- Job: holds a rope sheave's bearing in the middle between two fixed cheeks, one spacer on each side.
- Datum: the sheave's mid-plane.
- Cheeks: inner faces 48.2 mm to either side.
- Pin through both cheeks: 119.95 mm. It doesn't turn.
- Bearing: 80 mm wide. Its inner ring stands still and is 156 mm across at its shoulder. The outer ring turns, and carries snap rings of 176 mm bore.
- The sheave's rim is 76 mm wide and must not touch the cheeks.
- Sideways load: up to 3 kN, from ropes that run in at a slight angle.
- Outdoors. Yearly need: 240.

Only the inner ring stands still, so the spacer may touch nothing else. Its outside is 145 mm, within the 156 mm shoulder and well clear of the turning snap rings.

Two rings 8 mm thick and the 80 mm bearing add up to 96 mm between cheeks 96.4 mm apart. The 0.4 mm lets the stack slide in, and the sheave's rim keeps about 10 mm to each cheek.

The bore is 120.4 mm, so the ring drops over the pin without force. The faces carry 3 kN on some 4,300 mm², only 0.7 MPa, so strength doesn't set the size.

The ring is turned from thick 42CrMo4 tube, which wastes less than solid bar, and then blackened. All edges have 1 mm lead-ins, which help the pin find its way through.

The part in FreeCAD (millimetres):

```python
"""Sheave spacer. Z is the pin's axis; z = 0 is the face on the bearing, 40 mm from the sheave's mid-plane."""

import FreeCAD as App
import Part
from FreeCAD import Vector

SLIP = 0.4  # the bore is this much wider than the pin's nominal diameter
PIN_D = 120
SHEAVE_SPACER = (145, PIN_D + SLIP, 8)


def turned(points):
    """A body about Z from its half section, as (radius, z)."""
    corners = [Vector(r, 0, z) for r, z in points]
    face = Part.Face(Part.makePolygon(corners + corners[:1]))
    return face.revolve(Vector(0, 0, 0), Vector(0, 0, 1), 360)


def make_ring(outside, bore, thick):
    """A ring with a 1 mm lead-in at each end, outside and in the bore."""
    ro = outside / 2
    ri = bore / 2
    return turned([
        (ri + 1, 0), (ro - 1, 0), (ro, 1), (ro, thick - 1),
        (ro - 1, thick), (ri + 1, thick), (ri, thick - 1), (ri, 1),
    ])


result = make_ring(*SHEAVE_SPACER)
Part.show(result)
```
